The waist drive of a robot arm needs the large wheel of its belt stage. It sits on a hollow 30 mm reducer shaft with a flat 0.5 mm deep, and is driven by a 6 mm wide 3GT belt from a flanged 32-tooth pulley; the stage should reduce speed by 1.25.

Measured from the belt's middle plane, a fixed boss lies 5 mm to one side, and the shaft ends 9 mm to the other. The flat is 4 mm long, and its middle lies 6.25 mm from that plane, toward the shaft's end. The belt pulls with up to 72 N, and the shaft reaches about 5,050 rpm. The place is dry and enclosed, and 400 are needed a year.

A ratio of 1.25 on 32 teeth gives 40 teeth. Their tips measure 37.4 mm across, and about 2.6 mm of metal stays between the tooth gaps and the 30 mm bore. That is too thin for a fixing screw, so the screw goes into a hub beside the teeth.

The toothed part is 7 mm wide for the 6 mm belt and stays 1.5 mm clear of the boss. The hub is 5.5 mm long, ends level with the shaft, and carries one M3 thread for a set screw on the flat. At 42 mm the hub is wider than the teeth, so it also guides one edge of the belt. The driving pulley's flanges do the rest, and no separate flange is needed.

I turn the wheel from 6061 bar and mill the tooth gaps. Aluminium carries 72 N easily and keeps the inertia low at 5,050 rpm.

CAD program (CadQuery, mm):

```python
"""Pulley 20."""

import math
import cadquery as cq


def ring(diameter, count, first=0):
    turns = [math.radians(first + k * 360 / count) for k in range(count)]
    return [(diameter / 2 * math.cos(t), diameter / 2 * math.sin(t)) for t in turns]


def wraps(circles):
    """A string drawn anticlockwise round circles (u, v, r), r < 0 in a hollow: centre, radius, first and last angle of each arc."""
    ways = [math.atan2(b[1] - a[1], b[0] - a[0]) - math.acos((a[2] - b[2]) / math.dist(a[:2], b[:2]))
            for a, b in zip(circles, circles[1:] + circles[:1])]
    arcs = []
    for k, (u, v, r) in enumerate(circles):
        sweep = (ways[k] - ways[k - 1]) % math.tau if r > 0 else -((ways[k - 1] - ways[k]) % math.tau)
        arcs.append((u, v, r, ways[k - 1], ways[k - 1] + sweep))
    return arcs


def outline(circles, z):
    arcs = [[(u + r * math.cos(t), v + r * math.sin(t)) for t in (a, (a + b) / 2, b)] for u, v, r, a, b in wraps(circles)]
    sketch = cq.Workplane("XY", origin=(0, 0, z)).moveTo(*arcs[-1][2])
    for start, middle, end in arcs:
        sketch = sketch.lineTo(*start).threePointArc(middle, end)
    return sketch.close()


FLAT = 0.5
BELT_PITCH = 3
GAP_DEPTH, GAP_RADIUS, TIP_ROUND, GAP_HALF = 1.14, 0.85, 0.25, 1.15  # the 3GT gap: a round bottom, short flanks and rounded tips
PULLEY_WIDTH, HUB_LENGTH = 7, 5.5
HUB_SCREW = -(PULLEY_WIDTH + HUB_LENGTH) / 2
PULLEY_20 = dict(teeth=40, bore=30, hub=42)


def tip_radius(teeth):
    return teeth * BELT_PITCH / math.tau - 0.38


def toothed(teeth):
    """A pulley's rim as circles: a tip, a gap's bottom and a tip for each pitch."""
    tips, bottoms = tip_radius(teeth) - TIP_ROUND, tip_radius(teeth) - GAP_DEPTH + GAP_RADIUS
    half = math.degrees(math.asin(GAP_HALF / tips))
    pitches = zip(ring(2 * tips, teeth, -half), ring(2 * bottoms, teeth), ring(2 * tips, teeth, half))
    return [circle for before, bottom, after in pitches for circle in ((*before, TIP_ROUND), (*bottom, -GAP_RADIUS), (*after, TIP_ROUND))]


def pulley_thread(bore, hub):
    return (
        cq.Workplane("YZ", origin=(hub / 2, 0, HUB_SCREW))
        .circle(3 / 2)
        .extrude(-((hub - bore) / 2 + FLAT))
    )


def make_pulley(teeth, bore, hub):
    foot = -PULLEY_WIDTH / 2 - HUB_LENGTH
    rim = outline(toothed(teeth), -PULLEY_WIDTH / 2).extrude(PULLEY_WIDTH)
    through = cq.Workplane("XY", origin=(0, 0, foot)).circle(bore / 2).extrude(HUB_LENGTH + PULLEY_WIDTH)
    return (
        cq.Workplane("XY", origin=(0, 0, foot))
        .circle(hub / 2)
        .extrude(HUB_LENGTH)
        .union(rim)
        .cut(through)
        .faces("<Z")
        .edges(cq.selectors.RadiusNthSelector(0))
        .chamfer(0.3)
        .cut(pulley_thread(bore, hub))
    )


result = make_pulley(**PULLEY_20)
```
